In each bottom corner of a 3D printer's sheet-steel base, a bracket joins the two upright walls to a removable floor and passes the machine's weight into a rubber foot, 24 mm across. The floor's upper face lies 14.5 mm above the bench, and one M4 screw comes up through foot and floor, 14.5 mm from the inner face of each wall; the floor hides the corner, so nobody can hold a nut from below. With spools and a print the machine weighs about 60 kg and may rock on two feet, which puts 300 N on one bracket; 1,600 are needed a year.

The bracket has to take 300 N from two walls into one screw point. It is laser-cut from 2 mm DC01 steel, folded, spot-welded to the walls and powder-coated with the base.

- **Two flanges.** A 25 × 25 mm plate has a flange 25 mm high against each wall, so each carries half the load. At the bend that gives 150 N × 12.5 mm / (19 × 2² / 6) = 148 MPa. Mild steel yields near 200 MPa; 1.5 mm sheet would reach about 270 MPa.
- **Open corner.** Flanges and plate stop 6 mm short of the corner, so the two bends never meet.
- **Captive thread.** A 5.4 mm hole, 14.5 mm from both walls, takes a self-clinching M4 nut. It is pressed in from above, so the screw pulls it tighter into the plate.

The model, in FreeCAD:

```python
"""Foot plate. It is spot-welded into a corner of the base, and takes the floor and a rubber foot.

The origin lies where the inner faces of the two walls meet the floor's upper face, 14.5 above the bench.
"""

import math

import FreeCAD as App
import Part
from FreeCAD import Vector

FRAME_SHEET = 2
CLINCH = {3: 4.2, 4: 5.4}  # holes for self-clinching nuts
FLOOR_BRACKET = 25
FLOOR_SCREW_IN = 14.5


def folded(side, t):
    """The section of a bent sheet, an angle in the XZ plane: the inside radius is t."""
    bend = 2 * t
    outer = bend - 2 * t * math.sqrt(0.5)
    inner = bend - t * math.sqrt(0.5)
    edges = [
        Part.makeLine(Vector(0, 0, side), Vector(0, 0, bend)),
        Part.Arc(Vector(0, 0, bend), Vector(outer, 0, outer), Vector(bend, 0, 0)).toShape(),
        Part.makeLine(Vector(bend, 0, 0), Vector(side, 0, 0)),
        Part.makeLine(Vector(side, 0, 0), Vector(side, 0, t)),
        Part.makeLine(Vector(side, 0, t), Vector(bend, 0, t)),
        Part.Arc(Vector(bend, 0, t), Vector(inner, 0, inner), Vector(t, 0, bend)).toShape(),
        Part.makeLine(Vector(t, 0, bend), Vector(t, 0, side)),
        Part.makeLine(Vector(t, 0, side), Vector(0, 0, side)),
    ]
    return Part.Face(Part.Wire(edges))


t, side = FRAME_SHEET, FLOOR_BRACKET
angle = folded(side, t).translated(Vector(0, 3 * t, 0)).extrude(Vector(0, side - 3 * t, 0))
plate = angle.fuse(angle.mirror(Vector(0, 0, 0), Vector(1, -1, 0))).removeSplitter()
plate = plate.cut(Part.makeCylinder(CLINCH[4] / 2, t, Vector(FLOOR_SCREW_IN, FLOOR_SCREW_IN, 0)))

result = plate
Part.show(result)
```
